Five micro servos that pull a robotic hand's cords must sit on one removable bed inside its forearm. In mm from the wrist, x forward and z up, their shafts stand at (−41, ±19.8), (−74, ±15.8) and (−103, −11.8); each case is 23 by 12, its middle 5.5 behind the shaft (above it for the last), with a lead at the shaft's end and tabs on 2 mm screws 28 apart. The bed rests on three posts with 2.9 mm screws at (−114, ±24) and (−46, 0), carries a cord guide on 8 mm legs with 2.2 mm screws at (−20, ±13) and (−103, 17), and clears a socket and bolt heads below z −26.5 from x −82 to −47, ribs below z −30 and 8 mm bosses at (−23, ±28); each cord pulls up to 23 N, 14.4 mm out from the servo seats, and ten beds are made a year.

Staggered shafts leave just enough plate between the cases, so the bed is a single slab with five pockets, one of them open at its lower side. It is printed flat in PETG, servo seats up, which keeps all tabs at one level.

The slab is 6 mm thick. An 8 mm tab screw passes a 2.5 mm tab and still has 5.5 mm of thread in the plate. At 0.3 N m of stall torque, screws 28 mm apart share a couple of about 11 N each. With the cord's own pull, a screw takes up to 17 N sideways. That pull also tips the servo, most of all the last one, which lies across its cord and whose tabs bear only 6 mm from the screws' line: 23 × 14.4 / 6 is 55 N, or 28 N of pull-out on each screw. Half the surface of 5.5 mm of thread is 17 mm², which holds 170 N even at 10 MPa.

The lead is the awkward part: it sticks out of the case's end and would foul a close pocket. Each pocket is therefore 4.5 mm wider on one side, with a 2 mm notch there. The servo goes in beside its place, its lead passes the notch, and it slides home before its screws go in.

The lower edge is cut back to z −26, clear of the socket and the bolt heads. The guide's legs stand in seats 1 mm deep, which locate it before its screws go in.

CAD program (FreeCAD, mm):

```python
"""Servo bed, as it lies in the forearm: x forward from the wrist, z up, y toward the palm; the servo seats face -y."""

import FreeCAD as App
import Part
from FreeCAD import Vector

PLAY = 0.3  # between printed faces that move or pass
FIT = 0.2  # on each side, between printed faces that are pushed together
SHEET_PLAY = 0.5
LEAD = 0.4  # lead-in chamfers
PILOT = {2: 1.6, 2.2: 1.8, 2.9: 2.3}  # for thread-forming screws
CLEAR = {2.2: 2.5, 2.5: 2.9, 2.9: 3.2, 3: 3.4, 4: 4.5}
TENDON_D = 0.6

DIGITS = ("thumb", "index", "middle", "ring", "little")
LINE_PITCH = 4
LINE_Z = {name: (2 - k) * LINE_PITCH for k, name in enumerate(DIGITS)}
SERVO_L = 23
SERVO_W = 12
SERVO_OFFSET = 5.5  # from the shaft to the middle of the case
TAB_PITCH = 28
GROOVE_D = 23
WIND_R = (GROOVE_D + TENDON_D) / 2
BED_Y, BED_T = 20.4, 6
SIDE_STEP, LEAD_ROOM = 4.5, 2  # a servo goes in this far aside, where its lead passes a notch, and is slid home
BED_X, BED_HALF_H, BED_NOSE_HALF_H = (-119, -28, -13), 29, 20  # rear, shoulder and nose
BED_SCREWS = [(-114, -24), (-114, 24), (-46, 0)]  # x, z
GUIDE_LEGS = [(-20, -13), (-20, 13), (-103, 17)]  # x, z
LEG_D = 8
LEG_SUNK = 1
DRIVES = {"thumb": (-41, 1, (-1, 0, 0)), "index": (-74, 1, (-1, 0, 0)), "middle": (-103, -1, (0, 0, 1)),
          "ring": (-74, -1, (-1, 0, 0)), "little": (-41, -1, (-1, 0, 0))}
STEP_SIDE = {"thumb": 1, "index": 1, "middle": 1, "ring": -1, "little": -1}  # the side of each case on which its pocket is wider
UPRIGHT_X = -65
UPRIGHT_T = 12
TENON_TOP = -26.5
JAW_T = 6  # the socket's rear wall is a loose jaw
BOLT_ROOM = 5  # behind the jaw, for the bolts' heads
Y = Vector(0, 1, 0)


def slab(x, y, z):
    """A box between three pairs of limits."""
    return Part.makeBox(*(abs(b - a) for a, b in (x, y, z)), Vector(min(x), min(y), min(z)))


def about(middle, size):
    return middle - size / 2, middle + size / 2


def bore(places, d, depth, lead=LEAD):
    """Holes with a lead-in, into the bed from each place."""
    tools = []
    for place in places:
        tool = Part.makeCylinder(d / 2, depth - lead, place + Y * lead, Y)
        if lead:
            tool = tool.fuse(Part.makeCone(d / 2 + lead, d / 2, lead, place, Y))
        tools.append(tool)
    return tools


TENON_REAR, TENON_FRONT = about(UPRIGHT_X, UPRIGHT_T)
SOCKET_REAR = TENON_REAR - JAW_T


def servo_place(name):
    """On the bed, at the servo's shaft, with z along the shaft."""
    x, side, case = DRIVES[name]
    x_dir, z_dir = Vector(*case), Vector(0, -1, 0)
    turn = App.Rotation(x_dir, z_dir.cross(x_dir), z_dir, "ZXY")
    return App.Placement(Vector(x, BED_Y, LINE_Z[name] + side * WIND_R), turn)


TAB_HOLES = [Vector(SERVO_OFFSET + side * TAB_PITCH / 2, 0, 0) for side in (-1, 1)]
LEG_SEATS = [Vector(x, BED_Y + LEG_SUNK, z) for x, z in GUIDE_LEGS]

rear, shoulder, nose = BED_X
servos = [servo_place(name) for name in DRIVES]

outline = [(rear, -BED_HALF_H), (shoulder, -BED_HALF_H), (shoulder, -BED_NOSE_HALF_H), (nose, -BED_NOSE_HALF_H),
           (nose, BED_NOSE_HALF_H), (shoulder, BED_NOSE_HALF_H), (shoulder, BED_HALF_H), (rear, BED_HALF_H)]
plate = Part.Face(Part.makePolygon([Vector(x, BED_Y, z) for x, z in outline + outline[:1]]))
part = plate.extrude(Y * BED_T)
part = part.makeFillet(3, [e for e in part.Edges if e.BoundBox.YLength > BED_T / 2])

lead_end, far_end = about(SERVO_OFFSET, SERVO_L + 2 * PLAY)
notch = (SOCKET_REAR - BOLT_ROOM, DRIVES["little"][0] - lead_end)  # passes the upright's socket and its bolts' heads
part = part.cut(slab(notch, (BED_Y, BED_Y + BED_T), (-BED_HALF_H, TENON_TOP + SHEET_PLAY)))

near, wide = -SERVO_W / 2 - PLAY, SERVO_W / 2 + PLAY + SIDE_STEP
for place, side in zip(servos, STEP_SIDE.values()):
    pocket = slab((lead_end, far_end), (side * near, side * wide), (-BED_T, 0))
    lead_notch = slab((lead_end - LEAD_ROOM, lead_end), (side * (SIDE_STEP - LEAD_ROOM), side * wide), (-BED_T, 0))
    part = part.cut(pocket.fuse(lead_notch).transformed(place.toMatrix()))

holes = bore([place.multVec(hole) for place in servos for hole in TAB_HOLES], PILOT[2], BED_T, lead=0)
holes += bore([Vector(x, BED_Y, z) for x, z in BED_SCREWS], CLEAR[2.9], BED_T)
holes += bore([place - Y * LEG_SUNK for place in LEG_SEATS], LEG_D + 2 * FIT, LEG_SUNK)
holes += bore(LEG_SEATS, PILOT[2.2], BED_T - LEG_SUNK, lead=0)
for hole in holes:
    part = part.cut(hole)

result = part.removeSplitter()
Part.show(result)
```
